Where a robot's cable bundle passes through a cast wall, this piece holds the bundle's end fitting on one face and a cable gland on the other. Both have M36 × 1.5 threads, 6.5 mm long on the fitting and 8 mm on the gland, whose hexagon is 41 mm across flats. The fitting, 38 mm in diameter, sits in a 39 mm hole in the wall. Two M5 threads in the wall lie 29 mm to either side of the hole's centre. From that centre the milled seat extends at least 38 mm along the line of the screws and 24 mm across it. The joint must be made up in the open, since no spanner reaches into the seat. Cables tug on it as the robot turns. Each robot has four: 1,200 a year.

Both threads can share one tapped hole if the plate is thick enough. 6.5 + 8 = 14.5 mm, so 15 mm plate keeps the fitting and the gland 0.5 mm apart when both are tight. The plate is 5052 aluminium, cut by laser, then drilled and tapped in a jig.

The middle has a 23 mm radius, which leaves 5 mm of metal round the thread and fits the 24 mm of seat. Two ears of 7 mm radius carry the M5 clearance holes at ±29 mm and end at 36 mm, inside the 38 mm allowed. At that distance an M5 cap head clears the gland's corners by about 1 mm.

Fitting and gland are tightened in the open. Only the two M5 screws are then driven in place, from the open side.

CAD program (OpenSCAD, mm):

```openscad
// Gland flange.

$fn = 96;

eps = 0.01;

clearance = 5.5;  // for the M5 screws
harness_gland = 36;
gland_flange_r = 23;
gland_flange_t = 15;
ear_r = 7;
ear_at = 29;

// A round middle with an ear to either side along x.
module eared(radius, ear, reach) {
    hull() {
        circle(r = radius);
        for (x = [-reach, reach])
            translate([x, 0])
                circle(r = ear);
    }
}

module drill(d, depth) {
    translate([0, 0, -eps])
        cylinder(d = d, h = depth + 2 * eps);
}

difference() {
    linear_extrude(height = gland_flange_t)
        eared(gland_flange_r, ear_r, ear_at);

    drill(harness_gland, gland_flange_t);

    for (x = [-ear_at, ear_at])
        translate([x, 0, 0])
            drill(clearance, gland_flange_t);
}
```
